- Joins three nitrogen fittings in a laser cutter and holds them on a bracket.
- Datum: the point where the three port axes meet; x away from the bracket, y rearward, z up.
- Regulator: enters from behind, its seat at y 30. Valve: in front. Pressure switch: on top.
- Each fitting has a G1/4 stud, 9 mm long, with a lock nut 19 mm across flats and an O-ring, so that it can be turned to any angle. It needs a flat seat.
- Bracket: a flat face at x -12.5, with M4 threads at y ±20, z -15.
- Pressure: up to 25 bar. The flow feeds a 1.5 mm nozzle; the fittings have 6 mm bores.
- Dry nitrogen, indoors. 300 a year.

Three threaded ports at right angles, with flat seats round them, are a block's natural work. I mill it from 6061-T6 bar, 25 x 60 x 44 mm, and port it from three sides.

The 25 mm width comes from the lock nut, which measures 22 mm across its corners. It also leaves 5.9 mm of wall beside the threads, so 25 bar stresses them by only 2.8 MPa (2.5 x 13.2 / (2 x 5.9)).

The threads are 12.5 mm deep, so a 9 mm stud never bottoms while it is being turned to its angle. A 6 mm bore runs straight from regulator to valve, with 16 times the area of the nozzle. The switch only feels pressure, so 4 mm is enough for it.

Two M4 screws pass right through, 15 mm below the ports' axis, and clear the threads by 6 mm.

CAD program (build123d, mm):

```python
"""Gas manifold. Three G1/4 ports: regulator behind, valve in front, pressure switch above."""

from typing import NamedTuple
from build123d import *

RIGHT, LEFT, BACK, FRONT, UP, DOWN = (Vector(v) for v in ((1, 0, 0), (-1, 0, 0), (0, 1, 0), (0, -1, 0), (0, 0, 1), (0, 0, -1)))
CUT = Mode.SUBTRACT
ZERO = [(0, 0, 0)]


def both(half, mid=0):
    return (mid - half, mid + half)


def grid(xs, ys, zs):
    """All points with these coordinates; each is one number or several."""
    xs, ys, zs = (v if isinstance(v, (list, tuple)) else [v] for v in (xs, ys, zs))
    return [Vector(x, y, z) for x in xs for y in ys for z in zs]


def point_in(frame, at):
    return (frame * Pos(Vector(at))).position


def way_in(frame, way):
    return point_in(frame, way) - frame.position


class Screws(NamedTuple):
    """Like screws: where their heads bear, the way they are driven, and the thickness that they clamp."""

    head: str
    d: int
    length: int
    at: list
    way: Vector
    grip: float
    lock: str = ""

    def within(self, *frames):
        return self._replace(at=[point_in(f, p) for f in frames for p in self.at], way=way_in(frames[0], self.way))


CLEARANCE = {3: 3.4, 4: 4.5, 4.2: 4.5, 5: 5.5, 6: 6.6, 8: 9}
COUNTERBORE = {3: 6.5, 4: 8, 5: 9.5, 6: 11, 8: 14.5}
G14 = 13.16
MANIFOLD = (25, 60, 44)
GAS_BORE = 6
G14_DEEP = 12.5
MANIFOLD_SCREWS = Screws("Cap", 4, 30, grid(MANIFOLD[0] / 2, both(20), -15), LEFT, MANIFOLD[0])


def block(xs, ys, zs, mode=Mode.ADD, r=0, along=Axis.Z):
    """A box between these coordinates; r rounds its edges along one axis."""
    low = Vector(min(xs), min(ys), min(zs))
    box = Solid.make_box(*(Vector(max(xs), max(ys), max(zs)) - low), Plane(low))
    add(box.fillet(r, box.edges().filter_by(along)) if r else box, mode=mode)


def rods(points, way, d, span, mode=Mode.ADD):
    """A cylinder at each point, over span (a length, or from and to) along way."""
    start, end = span if isinstance(span, tuple) else (0, span)
    add([Solid.make_cylinder(d / 2, end - start, Plane(Vector(p) + way * start, z_dir=way)) for p in points], mode=mode)


def holes(points, way, d, span):
    rods(points, way, d, span, CUT)


def clear(screws, sunk=0):
    """Clearance holes, counterbored from sunk above the heads' seats."""
    holes(screws.at, screws.way, CLEARANCE[screws.d], screws.grip)
    if sunk:
        holes(screws.at, -screws.way, COUNTERBORE[screws.d], sunk)


wide, long, high = (v / 2 for v in MANIFOLD)
with BuildPart() as manifold:
    block(both(wide), both(long), both(high))
    for way, half in ((BACK, long), (FRONT, long), (UP, high)):
        holes(ZERO, way, G14, (half - G14_DEEP, half))
        holes(ZERO, way, 11.8, (half - G14_DEEP - 3, half))
    holes(ZERO, BACK, GAS_BORE, both(long))
    holes(ZERO, UP, 4, high)
    clear(MANIFOLD_SCREWS)

result = manifold.part
```
